The elbow of a welding robot has an open side, with a servo motor and its plugs inside. Cover it against spatter and knocks. We build 60 robots a year.

Datum: motor axis on the elbow's open face; x forward, heights up or down from the axis.

- Opening: x = -72 to 132, from 54 above to 72 below. The face round it ends 85 behind and 85 below the axis, with a round corner of radius 83 between. At the lower front its edge is rounded to a radius of 79 about the point (17, 6 below).
- The motor, 98 across, stands 49 out of the face; its cap of 72 diameter reaches 71 out.
- Plugs lie round x = 92, 28 above. Their leads loop up to 54 out; all but the motor's own re-enter the elbow, at most 90 above. They do so by a second motor's trough, x = -28 to 148 and 62 to 145 above, which is open on this face and upward.
- M4 threads, 9 deep: (-78, 0), (0, 78 below), (106, 16 below), (-56, 54 above).
- A feeder bracket's edge passes 41 to 45 out, along a line from x = -36, 79 above, to x = -106, 31 above. The bracket's plate lies 83 above, from x = -36 back, and reaches from the face to 37 out.
- The elbow moves fast, so keep it light.

A deep, lopsided cap with inside bosses would need a costly mould, and sixty a year don't repay one. Sintered PA12 gives the shape directly and is light; paint finishes it.

The wall is 3 at the foot and the crown, and 2.6 to 4.2 in the leaning facets. The cap is 77 high, so 3 remains over the motor's end. Its foot runs forward to x = 142 for the plugs, and up to 96 above, so that their leads are covered until they re-enter. Across the second motor's trough the foot has no seat, and the cap stays open upward: spatter can still fall in there, so the harness's designer is asked for sleeves of silicone-coated glass fibre, 7 bore, on the leads that re-enter there: 110 long on the second motor's, and 240 on the three that run on to the forearm. From 10 above the face, facets, some of them twisted, lean in to a small crown round the motor, which saves material where nothing stands.

The upper rear corner is cut off. Where the bracket passes, a square corner would run into it; the slanting facet clears that edge by about 10. The foot clears the front edge of the bracket's plate by only 1.6, so it can't grow there.

Four bosses of 14 diameter take the M4 screws, whose heads sit 8 out from the face. From there each boss runs on to the leaning wall as a tube, 9 inside, so that head and key reach the seat straight from outside. If the bosses ended at 8, the one at (-56, 54 above) would hang on the wall by a neck only 3 wide, which a knock can break, and all four holes would let spatter in.

The foot's lower corners stand out over the elbow's round edges. Without webs, the two at the rear would leave slits up to 6 wide, and the front one, at x = 40, a slit 1 wide. Webs 3 thick close them. They lie on the face and reach in to a radius of 80 about the point (-2, 2 below) at the rear, and of 76 about the point (17, 6 below) at the front, so that each laps 3 onto the face.

CAD program (CadQuery, mm):

```python
"""Elbow cover. The faceted cap over the J3 motor; z = 0 is the elbow's open face, y points down."""

import cadquery as cq

CLEAR = {3: 3.4, 4: 4.5, 5: 5.5, 6: 6.6, 8: 9, 10: 11, 12: 13.5, 16: 17.5, 20: 22}  # ISO 273 medium
ELBOW_OPEN = 40
ELBOW_COVER_SCREWS = [(-78, 0), (0, -78), (106, -16), (-56, 54)]
COVER_TOP = 117
WEB_T = 3
WEBS = [(-2, 2, 80, (-90, -2, 2, 90)), (17, 6, 76, (0, 60, 60, 90))]  # at the elbow's round edges: middle and inner radius, and the block, from x to x and y to y, that each is cut from


def wire(corners, z, inset):
    outline = cq.Workplane("XY", origin=(0, 0, z)).polyline(corners).close()
    if inset:
        outline = outline.offset2D(-inset, "intersection")
    return outline.val()


def loft(*wires):
    return cq.Workplane(obj=cq.Solid.makeLoft(list(wires), True))


def rod(diameter, z0, z1, spots=((0, 0),)):
    return cq.Workplane("XY", origin=(0, 0, z0)).pushPoints(spots).circle(diameter / 2).extrude(z1 - z0)


height, wall = COVER_TOP - ELBOW_OPEN, 3
foot = [(142, -90), (142, -6), (40, 86), (-40, 86), (-86, 38), (-86, -40), (-42, -80), (30, -96)]
crown = [(56, -34), (56, 24), (30, 52), (-28, 52), (-50, 28), (-50, -28), (-28, -50), (30, -54)]
spots = [(x, -z) for x, z in ELBOW_COVER_SCREWS]

cover = loft(wire(foot, 0, 0), wire(foot, 10, 0), wire(crown, height, 0))

# the room inside, which leaves the bosses and the webs standing
room = loft(wire(foot, 0, wall), wire(foot, 9, wall), wire(crown, height - wall, wall))
room = room.cut(rod(14, 0, height, spots))  # the bosses run up to the leaning wall
for x, y, radius, (x0, x1, y0, y1) in WEBS:
    web = (
        cq.Workplane("XY", origin=(x0, y0, 0))
        .box(x1 - x0, y1 - y0, WEB_T, centered=False)
        .cut(rod(2 * radius, 0, WEB_T, [(x, y)]))
    )
    room = room.cut(web)

result = (
    cover.cut(room)
    .cut(rod(CLEAR[4], 0, 8, spots))
    .cut(rod(9, 8, height, spots))
)
```
